- Job: closes the turning half of a small outrunner motor and drives a camera arm or cradle.
- All heights are from the motor's mounting face, on the shaft axis.
- Shaft: Ø4 h6 from 21.3 to 24.8, above a Ø5.5 collar whose top is at 21.3.
- Steel ring: bore Ø25.5 H7, outside Ø27.5, upper end at 19.6.
- Fourteen magnets inside the ring, each 20° of arc, from Ø22.6 outward, upper ends at 18. They must be evenly spaced.
- Stator, fixed: Ø22 up to 17, coils up to 18.5 within Ø20.1.
- Driven plate: lies on the cap at 25, with four M2 screws on a Ø12 circle that reach 3 into the cap.
- Load: 0.066 N m of torque, and 0.45 N m of tipping in a 5 g landing.
- Use from -10 to 40 °C; the winding needs air.
- Yearly need: 4,000.

The cap has to centre three things at once: shaft, steel ring and magnets. I turn it from 6061 aluminium, mill the openings and anodise it.

The Ø3.97 hole is pressed on the Ø4 shaft until the cap meets the collar, which sets its height. The spigot, Ø25.57 h7, grips the ring with at least 0.028 mm of interference. At -10 °C it loses about 0.009 mm of that, so the joint stays tight.

Below the spigot, 14 pockets of 20.4° leave small teeth between them. The teeth space the magnets during gluing, so no separate jig is needed. Their Ø23.5 bore clears the Ø22 stator by 0.75 mm.

The ceiling at 21.3 leaves 2.8 mm over the coils and 3.7 mm of metal for the M2 threads. Six Ø8.6 windows let air through and take out weight. A cone narrows the cap to a Ø17 face for the driven plate.

The part in CadQuery (millimetres):

```python
"""Bell cap."""

import math
import cadquery as cq

MOTOR_D, MOTOR_LENGTH = 27.5, 25
LEAD_IN = 0.3
STATOR_D = 22
POLES = 14
MAGNET_ARC = 20
RING_TO = 19.6
RING_BORE = 25.5
SPIGOT_AT, SPIGOT_PRESS, CAP_BORE, CAP_CEILING = 18, 0.07, 23.5, 21.3
COMB_D, COMB_HEIGHT, POCKET_ARC = 25.3, 1.2, MAGNET_ARC + 0.4  # teeth on the spigot space the magnets
POCKET = [(MOTOR_D / 2, POCKET_ARC / 2), (STATOR_D / 2, POCKET_ARC / 2), (STATOR_D / 2, -POCKET_ARC / 2), (MOTOR_D / 2, -POCKET_ARC / 2)]  # radius, angle
CAP_RIM, CAP_FACE_D = 22.6, 17
WINDOW_D, WINDOW_RADIUS, WINDOW_FLOOR, WINDOW_COUNT = 8.6, 13, 20.7, 6
BELL_HOLES = [(6 * math.cos(math.radians(a)), 6 * math.sin(math.radians(a))) for a in (45, 135, 225, 315)]  # M2 pairs 12 apart
HUB_D = 4
HUB_PRESS = 0.03


def polar(radius, angle):
    return radius * math.cos(math.radians(angle)), radius * math.sin(math.radians(angle))


spigot, hub, comb, c = (RING_BORE + SPIGOT_PRESS) / 2, (HUB_D - HUB_PRESS) / 2, SPIGOT_AT - COMB_HEIGHT, LEAD_IN
cap = (
    cq.Workplane("XZ")
    .polyline([
        (hub, CAP_CEILING + c), (hub + c, CAP_CEILING), (CAP_BORE / 2, CAP_CEILING), (CAP_BORE / 2, comb), (COMB_D / 2, comb),
        (COMB_D / 2, SPIGOT_AT), (spigot, SPIGOT_AT + c), (spigot, RING_TO), (MOTOR_D / 2, RING_TO), (MOTOR_D / 2, CAP_RIM),
        (CAP_FACE_D / 2, MOTOR_LENGTH), (hub, MOTOR_LENGTH),
    ])
    .close()
    .revolve(360, (0, 0, 0), (0, 1, 0))
)

pocket = (
    cq.Workplane("XY", origin=(0, 0, comb))
    .polyline([polar(*corner) for corner in POCKET])
    .close()
    .extrude(COMB_HEIGHT)
)
for i in range(POLES):
    cap = cap.cut(pocket.rotate((0, 0, 0), (0, 0, 1), i * 360 / POLES))

windows = (
    cq.Workplane("XY", origin=(0, 0, WINDOW_FLOOR))
    .polarArray(WINDOW_RADIUS, 0, 360, WINDOW_COUNT)
    .circle(WINDOW_D / 2)
    .extrude(MOTOR_LENGTH - WINDOW_FLOOR)
)
bell_holes = cq.Workplane("XY").pushPoints(BELL_HOLES).circle(2 / 2).extrude(MOTOR_LENGTH)

result = cap.cut(windows).cut(bell_holes)
```
